After a belt has been tightened, its loose tail lies back on the belt itself, and this part keeps the end of that tail from flapping or catching on tools. Belt and tail are each 20 mm wide and 1 mm thick; measured from the adjuster's bar, the tail ends at about 128 mm at the usual girth, and this moves when the wearer resets the belt, so the part has to slide along by hand and stay where it is left. It sees no load beyond a tug, but plenty of sweat and dust. Yearly need: 1,500.

The tail's end moves with every wearer, so I make a soft loop that slides, in elastic tape 0.6 mm thick.

A narrow loop would hold the tail but leave its tip free. This one is 43 mm long along the belt. Centred 110 mm from the bar it reaches to about 131 mm, so the tip is hidden with about 3 mm to spare.

Two layers of webbing are about 2 mm thick, and snug round both the tape measures 2 x (20 + 2.05) + 2 x 3.14 x 0.3 = 46 mm. A loop with 0.6 mm of slack in its depth would slide by hand, but nothing would make it stay: it would be about 50 mm round, so the elastic would never be stretched and couldn't grip. I therefore make the loop 42 mm round, which stretches it by 4 mm, about a tenth, on the belt. It is drawn unstretched, as it is sewn. Whether it still slides easily, and whether friction alone keeps it in place, must be tried.

The tape is hot-cut to 42 mm from the roll, and closed into a loop with its ends butted under a zigzag stitch, so no lap thickens it.

The part in FreeCAD (millimetres):

```python
"""Tail sleeve."""

import math
import FreeCAD as App
import Part
from FreeCAD import Vector

TAPE_T = 0.6
WEB_T, LAY = 1, 0.05  # belt webbing, and the air between two layers of one strap
TAIL_SLEEVE_W = 43
TAIL_SLEEVE_L = 42  # round the unstretched loop; belt and tail stretch it to 46, so that it grips

KEEPER_R = WEB_T + LAY / 2 + TAPE_T / 2
SLEEVE_FLAT = TAIL_SLEEVE_L / 2 - math.pi * KEEPER_R  # each flat side, between the round ends

half = SLEEVE_FLAT / 2
outer = KEEPER_R + TAPE_T / 2
inner = KEEPER_R - TAPE_T / 2


def point(x, z):
    """A point of the loop's section, z from the middle of the round ends."""
    return Vector(x, -TAIL_SLEEVE_W / 2, z - KEEPER_R)


def line(a, b):
    return Part.LineSegment(point(*a), point(*b)).toShape()


def arc(a, b, c):
    return Part.Arc(point(*a), point(*b), point(*c)).toShape()


# The section is one strip of tape, its ends 2 * LAY apart in the middle of the lower side
section = Part.Wire([
    line((LAY, -outer), (half, -outer)),
    arc((half, -outer), (half + outer, 0), (half, outer)),
    line((half, outer), (-half, outer)),
    arc((-half, outer), (-half - outer, 0), (-half, -outer)),
    line((-half, -outer), (-LAY, -outer)),
    line((-LAY, -outer), (-LAY, -inner)),
    line((-LAY, -inner), (-half, -inner)),
    arc((-half, -inner), (-half - inner, 0), (-half, inner)),
    line((-half, inner), (half, inner)),
    arc((half, inner), (half + inner, 0), (half, -inner)),
    line((half, -inner), (LAY, -inner)),
    line((LAY, -inner), (LAY, -outer)),
])

result = Part.Face(section).extrude(Vector(0, TAIL_SLEEVE_W, 0))
Part.show(result)
```
